The skin of the port rudder is yours. Its hinge line leans back 12°, and it must swing 25° each way.

Measured up the hinge line from the control horn, hinges are at −40, 135 and 310 mm; you have from −62 to 350. Each hinge is a 5 mm wide knuckle from the fin on a 3 mm wire. Inner ribs, 12 mm wide, stand at the horn and at each hinge, and carry the wire. The horn's 3 mm plate enters the inboard face from 14 to 30 mm behind the hinge line. The fin's faces are 14.7 mm apart at the hinge line and close at 9° in all; continue them. Its skins end 6 mm ahead of that line.

Air at 100 km/h loads the rudder with up to 16 N. Sun and rain. Forty a year.

With 16 N spread over the surface and ribs at every hinge, the skin mainly has to keep its shape and stay light at the tail. One sheet of 1 mm ASA, cut flat by laser and folded hot, does both and stands weather.

The fold is a nose of 7.3 mm radius about the hinge wire, so the gap to the fin stays the same through the whole swing. From it two flat faces run back, 9° apart, in line with the fin. One reaches 84 mm behind the hinge line; the other comes down on it and is bonded there, which closes the section without a separate edge strip.

The skin is 405 mm long. Its ends are cut 12° off square, so they lie level although the hinge leans. Slots 5.6 mm wide clear the knuckles as it turns, and a 3.2 mm slot takes the horn.

CAD program (CadQuery, mm):

```python
"""Port rudder, lying on its outboard face: from the hinge line at the horn, x points forward, y up the hinge line and z inboard."""

import math
import cadquery as cq

PORT = 1


def sin(angle):
    return math.sin(math.radians(angle))


def cos(angle):
    return math.cos(math.radians(angle))


def tan(angle):
    return math.tan(math.radians(angle))


BOND = 0.1
WEDGE_ANGLE = 15
FIN_RAKE = 12
TAIL_ANGLE = 4.5
SURFACES = {
    "Aileron": dict(angle=WEDGE_ANGLE / 2, reach=76, cut=4, ends=(-350, 350), hinges=(-315, -105, 105, 315), spar=722, throw=20),
    "Elevator": dict(angle=TAIL_ANGLE, reach=118, cut=9, ends=(-439, 439), hinges=(-405, -135, 135, 405), spar=884, throw=25),
    "Rudder": dict(angle=TAIL_ANGLE, reach=93, cut=9, ends=(-59, 346), hinges=(-40, 135, 310), spar=394, throw=25),
}
SURFACE_WALL = 1
HINGE_SLOT = 5.6
HINGE_ROOT = -8
HORN_FOOT = (-30, -14)
HORN_SLOT = 3.2


def nose_radius(kind):
    return SURFACES[kind]["reach"] * tan(SURFACES[kind]["angle"])


def surface_lap(kind):
    """The length of the sloping flank, which ends a glue line above the level one."""
    r, fold = nose_radius(kind) - SURFACE_WALL, 2 * SURFACES[kind]["angle"]
    return (r + r * cos(fold) - BOND) / sin(fold)


def surface_ends(kind, side):
    """Where the skin ends along the hinge, and the mitre that keeps a rudder's ends level."""
    hand = side if kind == "Rudder" else 1
    return sorted(hand * y for y in SURFACES[kind]["ends"]), [hand * y for y in SURFACES[kind]["hinges"]], hand * FIN_RAKE * (kind == "Rudder")


def cut_hinge_slots(body, ys):
    slots = (
        cq.Workplane("XY")
        .pushPoints([(HINGE_ROOT + 14, y) for y in ys])
        .slot2D(28, HINGE_SLOT)
        .extrude(20, both=True)
    )
    return body.cut(slots)


def cut_horn_slot(body, kind):
    slot = (
        cq.Workplane("XY", origin=(0, 0, SURFACE_WALL - nose_radius(kind)))
        .center(sum(HORN_FOOT) / 2, 0)
        .slot2D(HORN_FOOT[1] - HORN_FOOT[0] + HORN_SLOT, HORN_SLOT)
        .extrude(30)
    )
    return body.cut(slot)


kind = "Rudder"
side = PORT

(y0, y1), hinges, mitre = surface_ends(kind, side)
r, fold = nose_radius(kind), 2 * SURFACES[kind]["angle"]
rear, out = SURFACES[kind]["cut"] - SURFACES[kind]["reach"], cq.Vector(-sin(fold), cos(fold))
flank = cq.Vector(-cos(fold), -sin(fold)) * surface_lap(kind)

skin = (
    cq.Workplane("XZ")
    .moveTo(0, -r)
    .threePointArc((r, 0), (out.x * r, out.y * r))
    .line(flank.x, flank.y)
    .line(-out.x * SURFACE_WALL, -out.y * SURFACE_WALL)
    .line(-flank.x, -flank.y)
    .threePointArc((r - SURFACE_WALL, 0), (0, SURFACE_WALL - r))
    .lineTo(rear, SURFACE_WALL - r)
    .lineTo(rear, -r)
    .close()
    .extrude(y1 - y0 + 60, both=True)
)

# The mitred ends, seen along z
x0, x1 = rear - 20, r + 20
span = (
    cq.Workplane("XY")
    .polyline([
        (x0, y0 - x0 * tan(mitre)),
        (x1, y0 - x1 * tan(mitre)),
        (x1, y1 - x1 * tan(mitre)),
        (x0, y1 - x0 * tan(mitre)),
    ])
    .close()
    .extrude(20, both=True)
)

part = skin.intersect(span)
part = cut_hinge_slots(part, hinges)
part = cut_horn_slot(part, kind)

result = part
```
